Four keys on top of a robot mower must work with wet fingers and keep rain out of the electronics below.

The part lies in a flat recess of 98.6 × 66.6 mm with 9.3 mm corners. Measure from the centre of the recess's floor: x across, y to the rear, z up. The floor has four holes, 18 × 14 mm, at x ±10.5 and ±31.5, y 17. Under each, the top of a tact switch stands at z −3.5. A display pane, 1 mm thick, lies on the same floor round y −11. It has six corners, at x ±32, y ±14 and x ±43, y 0 from its own centre, less 0.3 mm all round.

No switch may be held down at rest. Sun, hail, hosing and years of thumbs are the duty. Make 20,000 a year.

One soft skin over the whole recess has no gap round any key, so rain finds no way in there. TPU stays flexible and tough outdoors, and injection moulding gives it thick and thin zones in one shot.

The sheet is 98 × 66 × 1.2 mm, flat underneath so that it can be glued down all round, with an opening that leaves 0.3 mm round the display pane.

Over each hole the sheet thins to 0.6 mm. The key itself, 15 × 11 mm, is embossed 0.8 mm high in the same thin skin, so a finger finds it. The hole is 3 mm larger each way, which leaves a band of about 1.2 mm round the key to flex.

A 3 mm peg under each key reaches down to z −3.2. That is 0.3 mm short of the switch, so tolerances do not keep it pressed. Pegs, pockets and keys all draw upright, without slides.

CAD program (CadQuery, mm):

```python
"""Keypad."""

import math
import cadquery as cq

PIN_DRAFT = 0.6  # degrees
KEYPAD_SIZE, KEYPAD_Y, KEYPAD_Z, KEYPAD_T, KEYPAD_CORNER = (98, 66), -67, 245, 1.2, 9
DISPLAY_Y = -78
DISPLAY_OUTLINE = [(32, -14), (43, 0), (32, 14)]
KEYS_X, KEYS_Y, KEY_SIZE = (-31.5, -10.5, 10.5, 31.5), -50, (15, 11)
KEY_HOLE = (18, 14)
KEY_SKIN = 0.6
KEY_RISE = 0.8
KEY_GAP = 0.3
SWITCH_HEIGHT = 5
PANEL_Z = 234.9
BOARD_T = 1.6


def flip(point):
    return (-point[0], *point[1:])


def tan(degrees):
    return math.tan(math.radians(degrees))


def whole(half):
    """A symmetric outline from its left half."""
    return [*half, *map(flip, half[::-1])]


def pad(size, z0, z1, radius, draft, inset=0.0):
    """A rounded oblong raised from z0 to z1, narrowing by the draft."""
    width, length = size
    outline = cq.Sketch().rect(width - 2 * inset, length - 2 * inset).vertices().fillet(radius - inset)
    return cq.Workplane("XY", origin=(0, 0, z0)).placeSketch(outline).extrude(z1 - z0, taper=draft).val()


def peg(d, z0, z1, draft=PIN_DRAFT):
    """A boss of diameter d at z0, that narrows down toward z1."""
    height = z0 - z1
    return cq.Solid.makeCone(d / 2, d / 2 - height * tan(draft), height, cq.Vector(0, 0, z0), cq.Vector(0, 0, -1))


keys = [(x, KEYS_Y - KEYPAD_Y) for x in KEYS_X]


def at_keys(shape):
    """A copy of the shape at each key."""
    return cq.Workplane("XY").pushPoints(keys).eachpoint(lambda loc: shape.moved(loc))


keypad = (
    cq.Workplane("XY")
    .rect(*KEYPAD_SIZE)
    .extrude(KEYPAD_T)
    .edges("|Z")
    .fillet(KEYPAD_CORNER)
)
display = (
    cq.Workplane("XY", origin=(0, DISPLAY_Y - KEYPAD_Y, -1))
    .polyline(whole(DISPLAY_OUTLINE))
    .close()
    .extrude(KEYPAD_T + 2)
)
keypad = keypad.cut(display)
keypad = keypad.union(at_keys(pad(KEY_SIZE, KEYPAD_T - 0.1, KEYPAD_T + KEY_RISE, 3, 20)))

# Each key is a thin embossed skin that spans its hole in the recess's floor, with a peg over the tact switch
web, cap = KEYPAD_T - KEY_SKIN, KEYPAD_T + KEY_RISE - KEY_SKIN
keypad = (
    keypad
    .cut(at_keys(pad(KEY_HOLE, -0.1, web, 4, 20)))
    .cut(at_keys(pad(KEY_SIZE, web - 0.1, cap, 3, 20, 0.45)))
    .union(at_keys(peg(3, cap + 0.1, PANEL_Z + BOARD_T + SWITCH_HEIGHT + KEY_GAP - KEYPAD_Z)))
)

result = keypad
```
